The rear half of a robot's housing needs a lid that one person lifts off while the screen stays up; 150 a year. From the housing's middle, y to the rear, its wall measures 817×557 mm inside with R98.5 corners and has a ledge 18 mm wide with M3 threads at y 269.5, x ±83 and ±250, and at y 130, x ±399.5; the front lid ends at y −2.5, a column fills x −382 to −292 up to y 43, and the screen's glass runs on from there to x 395 with its back at y 1. Rubber buffers at y 29.5 stand under the free edge, a camera below looks up through x 367, y 95 and needs 32×90 mm, and people lean on the top. Two bought or cut pieces are bonded under the lid and keep the housing closed: an acrylic pane of 42×100 mm under the camera's opening, and a cup 18 mm deep with a flange of 92×44 mm, its middle at x 0, y 232, under the hand hold.

A flat plate is enough, because the ledge carries three sides and the buffers the fourth. In 3 mm 5052 aluminium it weighs about 1.7 kg, and there is depth for countersunk M3 heads, so the top stays smooth.

The laser cuts outline and openings in one pass. The plate lies 1 mm inside the wall, passes the column by 1.5 mm and the glass by at least 2, because glass must not be touched by a lid that someone leans on. A gap of 1 mm remains to the front lid.

The camera gets its 32×90 opening, with R6 corners. Near the rear edge, a 76×20 slot gives fingers an edge to hook under, so no handle stands up. Six screws hold the lid.

The model, in build123d:

```python
"""Rear lid. The housing's middle lies at x = -10, y = 0; z = 0 is the lid's underside."""

from build123d import *

SKIN = 1.5
SEAM = 0.2
ROOM = 1  # between rolled, folded or welded pieces that pass each other
CLEAR = {3: 3.4, 4: 4.5, 5: 5.5, 6: 6.6, 8: 9}  # ISO 273 clearance holes
BASE_R = 100
BASE_W = 560
DEPTH_L = 90
DECK_L = 820
DECK_X = -10
LID_T, LID_SINK, LEDGE_W, LID_SPLIT, LID_SCREW_X, LID_SCREW_Y, COLUMN_ROOM = 3, 6.8, 18, -2, 250, 130, 1.5
PULL_Y = 232
PULL_SLOT = (76, 20)
UPWARD_AT = (340, 95, 376)
SKYLIGHT_X = 357
SKYLIGHT = (32, DEPTH_L)
COLUMN_X = -392
COLUMN_W = 90
COLUMN_FRONT = -20
CORE_D = 60
COLUMN_IN = COLUMN_X + COLUMN_W
COLUMN_BACK = COLUMN_FRONT + CORE_D + 2 * SKIN
SCREEN_END = 388
GLASS_Y = -5
GLASS_T = 6
TRIM_T = 1.4
EDGE_ROOM = 1.2
PAD = 3
GLASS_END = SCREEN_END - TRIM_T - EDGE_ROOM


def row(count, pitch, about=0):
    return [about + (k - (count - 1) / 2) * pitch for k in range(count)]


INNER_Y = BASE_W / 2 - SKIN
LID_SCREWS = [p for j in (-1, 1) for p in [(x, j * (INNER_Y - LEDGE_W / 2)) for x in (DECK_X - LID_SCREW_X, DECK_X - LID_SCREW_X / 3, DECK_X + LID_SCREW_X / 3, DECK_X + LID_SCREW_X)]
              + [(x, j * LID_SCREW_Y) for x in row(2, DECK_L - 2 * SKIN - LEDGE_W, DECK_X)]]


def span(x0, x1, y0, y1, plane=Plane.XY, r=0):
    """A rectangle by its limits."""
    with BuildSketch(plane) as face:
        with Locations(((x0 + x1) / 2, (y0 + y1) / 2)):
            RectangleRounded(abs(x1 - x0), abs(y1 - y0), r) if r else Rectangle(abs(x1 - x0), abs(y1 - y0))
    return face.sketch


def deck_plan(inset):
    return span(DECK_X - DECK_L / 2 + inset, DECK_X + DECK_L / 2 - inset, inset - BASE_W / 2, BASE_W / 2 - inset, r=BASE_R - inset)


side = 1

with BuildPart() as plate:
    extrude(deck_plan(SKIN + ROOM), LID_T)
    extrude(span(-DECK_L, DECK_L, LID_SPLIT + side * ROOM / 2, -side * BASE_W), LID_T, mode=Mode.SUBTRACT)
    extrude(span(COLUMN_X - COLUMN_ROOM, COLUMN_IN + COLUMN_ROOM, COLUMN_FRONT - COLUMN_ROOM, COLUMN_BACK + COLUMN_ROOM), LID_T, mode=Mode.SUBTRACT)
    extrude(span(COLUMN_IN, GLASS_END + 2, GLASS_Y - PAD - SEAM, GLASS_Y + GLASS_T + PAD + SEAM), LID_T, mode=Mode.SUBTRACT)
    with BuildSketch():  # fingers hook under its inner edge
        with Locations((DECK_X, side * (PULL_Y + 5))):
            SlotOverall(*PULL_SLOT)
        if side > 0:  # for the upward depth camera
            with Locations((SKYLIGHT_X, UPWARD_AT[1])):
                RectangleRounded(*SKYLIGHT, 6)
    extrude(amount=LID_T, mode=Mode.SUBTRACT)
    with Locations(*[(x, y, LID_T) for x, y in LID_SCREWS if y * side > 0]):  # ISO 10642 M3
        CounterSinkHole(CLEAR[3] / 2, LID_SINK / 2, counter_sink_angle=90)

result = plate.part
```
